The screw cap on a pool robot's charging port gets lost unless something ties it to the hull. Design that tie; one per robot, 20,000 a year.

Datum is the flat seat round the port, on the port's axis. The socket's collar, 14 mm in diameter, stands 0.8 mm proud of the seat, and a nut of 18 mm across flats is tightened down on it. The closed cap is 29.2 mm across its grips, and its top is 20.1 mm above the seat. In the middle of the top is a stud: a neck 4.6 mm thick and 1.3 mm long under a head of 7.2 mm.

The cap needs nine turns to come off, and must then hang clear of the port. The tie stays on the robot in sun and chlorinated water, and has to go on without extra parts.

Silicone stands sun and chlorine and stretches far enough to be buttoned on. The whole tie is one moulding, 1 mm thick: two eyes joined by a strap 6 mm wide.

The lower eye has a 14 mm hole and lies under the nut. The collar stops the nut 0.8 mm above the seat, so the rubber is squeezed by a fifth and not crushed. The upper eye has a 4.9 mm hole. It stretches by about half to pass the stud's head, then lies loose on the neck, so the cap turns through its nine turns without winding up the strap.

I mould it in its closed shape, folded round a slide, so that it lies close when the cap is on. The strap's inside is 16.3 mm from the axis, 1.7 mm clear of the grips. Along the strap the eyes' centres are some 50 mm apart, which lets the cap hang beside the port.

The model, in CadQuery:

```python
"""Cap tether. One eye is squeezed under the socket's nut. The other is buttoned over the cap's stud, which turns in it; along the strap the eyes' centres are 53 apart, which lets the cap hang clear."""

import cadquery as cq

PORT_Y = -119.1
CAP_L = 17
CAP_Y = -122.2
CAP_STUD_D = 4.6
TETHER_T = 1
TETHER_R = 17.3
SOCKET_COLLAR = 14

t, top, half, bend = TETHER_T, PORT_Y - CAP_Y + CAP_L + 0.15, 3, 2
tether = (
    cq.Workplane("XZ")
    .moveTo(10, 0)
    .lineTo(TETHER_R - bend, 0)
    .tangentArcPoint((bend, bend))
    .lineTo(TETHER_R, top + t - bend)
    .tangentArcPoint((-bend, bend))
    .lineTo(10, top + t)
    .lineTo(10, top)
    .lineTo(TETHER_R - bend, top)
    .tangentArcPoint((bend - t, t - bend))
    .lineTo(TETHER_R - t, bend)
    .tangentArcPoint((t - bend, t - bend))
    .lineTo(10, t)
    .close()
    .extrude(half, both=True)
)
for z, d, bore in ((0, 25, SOCKET_COLLAR), (top, 24.6, CAP_STUD_D + 0.3)):
    eye = cq.Workplane("XY", origin=(0, 0, z)).circle(d / 2).circle(bore / 2).extrude(t)
    tether = tether.union(eye)

result = tether
```
